Design the holder that grips a fishing rod on an uncrewed boat. It must take rod handles up to 30 mm, with a reel whose foot is up to 15 wide, and stop the rod from sliding through toward its butt.

It pivots on a post. Take the pivot as the origin, with x along it and y toward the rod's tip. The post's ear has a radius of 22 and lies on the −x side of x = 0. Eighteen radial teeth stand 2 high on it, from radius 11.1 to 21, each 0.2 narrower than a 10° sector. The M6 stud of a star knob comes through the post and ends at x = 16; it pulls both parts together.

A snagged line tries to turn the holder about the pivot with 40 N m. Salt spray, sun and careless users are to be expected. One per boat, 100 boats a year.

A tapered tube on a toothed ear would need slides in a mould, so at this volume it is sintered in PA12.

The tube is 186 long with a 4 wall. Its bore opens from 32 at the aft end to 40 at the fore end, so a 30 handle enters easily. The axis runs 45 above the pivot, which clears the ear. A slot 18 wide in the top runs from the fore end to 75 ahead of the pivot. The reel's foot slides into it, and the slot's end stops the rod. Wider notches, 26 across, at the fore end let the foot and a trigger grip find their way in.

The ear is 14 thick and matches the post's radius of 22. Its grooves are 2.3 deep, so the faces meet before the teeth bottom. A hexagonal pocket 10.2 across holds an M6 nut, and the user needs only one hand on the knob.

The model, in CadQuery:

```python
"""Rod cradle."""

import math
import cadquery as cq

EAR_R = 22
EAR_T = 14
ROD_STEP = 20
ROD_TEETH = (11, 21, 2)


def cos(a): return math.cos(math.radians(a))


def tan(a): return math.tan(math.radians(a))


def face_teeth(play, reach, depth):
    """Square flanks, so that the load does not lift the teeth out."""
    flank = [(r, r * tan(ROD_STEP / 4) + play) for r in (ROD_TEETH[0] - play, reach)]
    outline = [(r, -half) for r, half in flank] + flank[::-1]
    tooth = cq.Workplane("YZ").polyline(outline).close().extrude(depth)
    teeth = tooth
    for angle in range(ROD_STEP, 360, ROD_STEP):
        teeth = teeth.union(tooth.rotate((0, 0, 0), (1, 0, 0), angle))
    return teeth


def hex_radius(across_flats): return across_flats / 2 / cos(30)


def cone(r_aft, r_fore):
    return (
        cq.Workplane("XY", origin=(0, aft, above))
        .polyline([(0, 0), (r_aft, 0), (r_fore, fore - aft), (0, fore - aft)])
        .close()
        .revolve(360, (0, 0), (0, 1))
    )


above, aft, fore = 45, -36, 150
gaps = face_teeth(0.1, EAR_R + 1, ROD_TEETH[2] + 0.3)

cradle = (
    cq.Workplane("YZ")
    .moveTo(-EAR_R, 0)
    .threePointArc((0, -EAR_R), (EAR_R, 0))
    .lineTo(30, above - 8)
    .lineTo(-24, above - 8)
    .close()
    .extrude(EAR_T)
    .union(cone(20, 24))
    .cut(cone(16, 20))
)

# slots for the reel's foot and the rod's trigger
slots = cq.Workplane("XY", origin=(0, fore, above))
cradle = cradle.cut(slots.slot2D(150, 18, 90).extrude(30))
cradle = cradle.cut(slots.slot2D(60, 26, 90).extrude(30, both=True))

cradle = cradle.cut(cq.Workplane("YZ").circle(3.3).extrude(30, both=True))
cradle = cradle.cut(
    cq.Workplane("YZ")
    .workplane(offset=EAR_T)
    .polygon(6, 2 * hex_radius(10.2))
    .extrude(-5.2)
)
cradle = cradle.cut(gaps)

result = cradle
```
